This piston runs in a 20 mm bore at up to 0.7 MPa, 220 N, and screws onto a rod. All distances run back from its front face, where a 2 mm washer bears. The rod brings a 6.98 mm spigot 2.2 mm deep and an M6 stud ending at 11 mm. A ring magnet, 19 x 13 x 3 mm, may sit behind the washer, and a 20 x 14 x 2.2 mm seal goes round the piston. Retracted, the air enters by a 3.5 mm hole centred at 14.5 mm; the end cap's rim stands at 16.5 mm and its floor, inside a 15 mm hollow, at 19 mm. No air may leak along the thread. Make 3,000 a year.

Everything here is round, so I turn it from 6061-T6 bar, with the seal groove, hub, pilot bore and thread cut in one chucking so that they run true to each other. The lands are 19.9 mm, 0.05 mm a side off the bore.

The 12.8 x 3.2 mm hub in front centres the magnet and stands 0.2 mm beyond it, so the washer clamps on the hub and not on brittle magnet. The seal groove is 2.5 mm wide on a 14 mm root.

The pilot bore is 7 mm and 2.5 mm deep. The thread stays blind, with about 1 mm of metal behind the drill's point, so it can't leak.

At the rear the diameter drops to 12 mm for the last 3.5 mm. That keeps the air hole open when retracted and stays 3 mm off the cap's floor. Flats 10 mm across take a spanner.

The model, in build123d:

```python
"""Piston. Origin: on its rear face."""

import math
from build123d import *

PORT_D = 9.728
STOP_D = 12
TAP_DRILL = {2.5: 2.05, 4: 3.3, 5: 4.2, 6: 5, PORT_D: 8.6, STOP_D: 10.8}
DRILL_POINT = 140
LEAD = 0.3  # lead-in chamfer
SPIGOT_D = 7
PILOT_DEPTH = 2.5
PISTON_D, PISTON_L = 19.9, 16
PISTON_THREAD, PISTON_DRILL = 12.5, 14  # blind, so that no air passes along the thread
BOSS_D, BOSS_L, BOSS_FLATS, BOSS_FLATS_L = 12, 3.5, 10, 3  # takes a spanner, leaves the rear passage open and stays 3 off the head cap
HUB_D, HUB_L = 12.8, 3.2
SEAL_ROOT, SEAL_GROOVE, SEAL_AT = 14, 2.5, 5.7


def drilled(d, depth, point=True):
    """A drilled hole at each current location, going down its z axis."""
    Cylinder(d / 2, depth, align=(Align.CENTER, Align.CENTER, Align.MAX), mode=Mode.SUBTRACT)
    if point:
        with Locations((0, 0, -depth)):
            Cone(0, d / 2, d / 2 / math.tan(math.radians(DRILL_POINT / 2)), align=(Align.CENTER, Align.CENTER, Align.MAX), mode=Mode.SUBTRACT)


def lead_in(d, size=LEAD, depth=0, angle=45):
    """The chamfer at the mouth of a hole of diameter d."""
    with Locations((0, 0, -depth)):
        Cone(d / 2, d / 2 + size, size / math.tan(math.radians(angle)), align=(Align.CENTER, Align.CENTER, Align.MAX), mode=Mode.SUBTRACT)


def tapped(d, thread, drill=0):
    """A tapped hole; blind, if the tap drill's depth is given."""
    drilled(d, thread, point=False)
    lead_in(d)
    if drill:
        drilled(TAP_DRILL[d], drill)


def corners(sketch, *points):
    """The sketch's vertices nearest to the points."""
    return [sketch.vertices().sort_by_distance((*p, 0))[0] for p in points]


r, hub_at = PISTON_D / 2, PISTON_L - HUB_L
with BuildPart() as part:
    with BuildSketch(Plane.XZ) as half:
        Polygon((0, 0), (BOSS_D / 2, 0), (BOSS_D / 2, BOSS_L), (r, BOSS_L), (r, hub_at), (HUB_D / 2, hub_at), (HUB_D / 2, PISTON_L), (0, PISTON_L), align=None)
        chamfer(corners(half, (BOSS_D / 2, 0), (r, BOSS_L), (r, hub_at), (HUB_D / 2, PISTON_L)), LEAD)
        with Locations((SEAL_ROOT / 2, SEAL_AT)):
            Rectangle(r, SEAL_GROOVE, align=Align.MIN, mode=Mode.SUBTRACT)
    revolve(axis=Axis.Z)
    with Locations((0, 0, PISTON_L)):
        drilled(SPIGOT_D, PILOT_DEPTH, point=False)
        lead_in(SPIGOT_D)
    with Locations((0, 0, PISTON_L - PILOT_DEPTH)):
        tapped(6, PISTON_THREAD - PILOT_DEPTH, PISTON_DRILL - PILOT_DEPTH)
    with GridLocations(BOSS_FLATS + BOSS_D, 0, 2, 1):
        Box(BOSS_D, BOSS_D, 2 * BOSS_FLATS_L, mode=Mode.SUBTRACT)

result = part.part
```
